Low hoods cover the wheels and cables at both ends of a transfer car. Each hood skin is a long folded sheet, open at its ends; this part closes the right-hand one.

Datum: the frame's top, at the wall behind the hood, in the plane of the closed end's outer face.

- The skin's outer profile is 125 high and flat for 215 forward, then falls to 55 high at 415 forward, where it turns straight down. Its bends have an outer radius of 11.
- The skin stops 3 short of the datum plane and is welded to this part.
- The frame's top reaches 45 outward. It has an M6 thread 23 outward and 85 forward.
- A 5 mm sensor cable leaves at the back edge, its middle 5 forward and 105 up.
- Posts under the skin stop the hood after 10 of forward travel; from there it has to be lifted off.
- It takes knocks from boots and pallet trucks.
- 12 a year.

The skin dictates the outline, which leaves the sheet, the foot and the cable's way out to choose. I use 3 mm S235, laser-cut and folded once. The 3 mm fills the gap that the skin leaves, so the outer faces finish flush after welding.

The upright wall follows the profile, with radii of 11 at both creases to match the skin's bends. Its lower edge turns outward into a foot 43 wide, just inside the frame's edge. The foot stiffens the wall against kicks and puts the screw where a driver can reach it from above. Its hole is 8 for an M6, which allows for a welded hood that is slightly off.

For the cable I cut a notch 12 high, open at the back edge. A closed hole would mean threading the plug through; with a notch the hood is drawn 7 to 10 forward off the cable, which stays where it is, and only then lifted away. Lifted first, it would catch the cable after 3.5.

CAD program (FreeCAD, mm):

```python
"""Right hood end."""

import math
import FreeCAD as App
import Part
from FreeCAD import Vector

STRIP = 3
WIDTH = 2600
TRACK, CLEARANCE = 15, 40  # the tracks' tops over the lowest point of the wheels' flanges; the beams over the tracks
BEAM_H = 140
TOP = TRACK + CLEARANCE + BEAM_H
HOOD_W, HOOD_H, HOOD_FLAT, HOOD_DEEP, HOOD_BROW = 2510, 125, 215, 415, 55
HOOD_T = STRIP
HOOD_RIM_X = WIDTH / 2 - 2
HOOD_CREASE_R = 8
HOOD_END_SCREW = (1278, 85)
DOCK_CABLE_Z = 300
X = Vector(1, 0, 0)
Z = Vector(0, 0, 1)


def folded(y, height, rim, t, r):
    """Section of a sheet that is folded once, from an upright wall to a flange, with this inner radius."""
    def at(x, z):
        return Vector(x, y, z)

    def bend(radius):
        d = radius * math.sqrt(0.5)
        return at(r - d, t + r - d)

    edges = [
        Part.LineSegment(at(-t, height), at(-t, t + r)),
        Part.Arc(at(-t, t + r), bend(r + t), at(r, 0)),
        Part.LineSegment(at(r, 0), at(rim, 0)),
        Part.LineSegment(at(rim, 0), at(rim, t)),
        Part.LineSegment(at(rim, t), at(r, t)),
        Part.Arc(at(r, t), bend(r), at(0, t + r)),
        Part.LineSegment(at(0, t + r), at(0, height)),
        Part.LineSegment(at(0, height), at(-t, height)),
    ]
    return Part.Face(Part.Wire([e.toShape() for e in edges]))


section = folded(-1, HOOD_H, HOOD_RIM_X - HOOD_W / 2, HOOD_T, HOOD_T)
end = section.extrude(Vector(0, -(HOOD_DEEP - 1), 0))

# the slope from the flat top down to the brow, cut with room to spare at both ends
run, drop = HOOD_DEEP - HOOD_FLAT, HOOD_H - HOOD_BROW
above = Part.makePolygon([
    Vector(-10, -HOOD_FLAT + run, HOOD_H + drop),
    Vector(-10, -HOOD_DEEP - run, HOOD_BROW - drop),
    Vector(-10, -HOOD_DEEP - run, HOOD_H + drop),
    Vector(-10, -HOOD_FLAT + run, HOOD_H + drop),
])
end = end.cut(Part.Face(above).extrude(X * 70))

creases = [Vector(-HOOD_T / 2, -HOOD_FLAT, HOOD_H), Vector(-HOOD_T / 2, -HOOD_DEEP, HOOD_BROW)]
end = end.makeFillet(
    HOOD_CREASE_R + HOOD_T,
    [e for e in end.Edges if any(e.CenterOfMass.distanceToPoint(p) < 0.01 for p in creases)],
)

cable = Part.makeBox(HOOD_T, 20, 12, Vector(-HOOD_T, -10, DOCK_CABLE_Z - TOP - 6))
cable = cable.makeFillet(3, [e for e in cable.Edges if e.BoundBox.XLength > 1])
end = end.cut(cable)

screw = Part.makeCylinder(8 / 2, HOOD_T, Vector(HOOD_END_SCREW[0] - HOOD_W / 2, -HOOD_END_SCREW[1], 0), Z)
end = end.cut(screw)

result = end.removeSplitter()
Part.show(result)
```
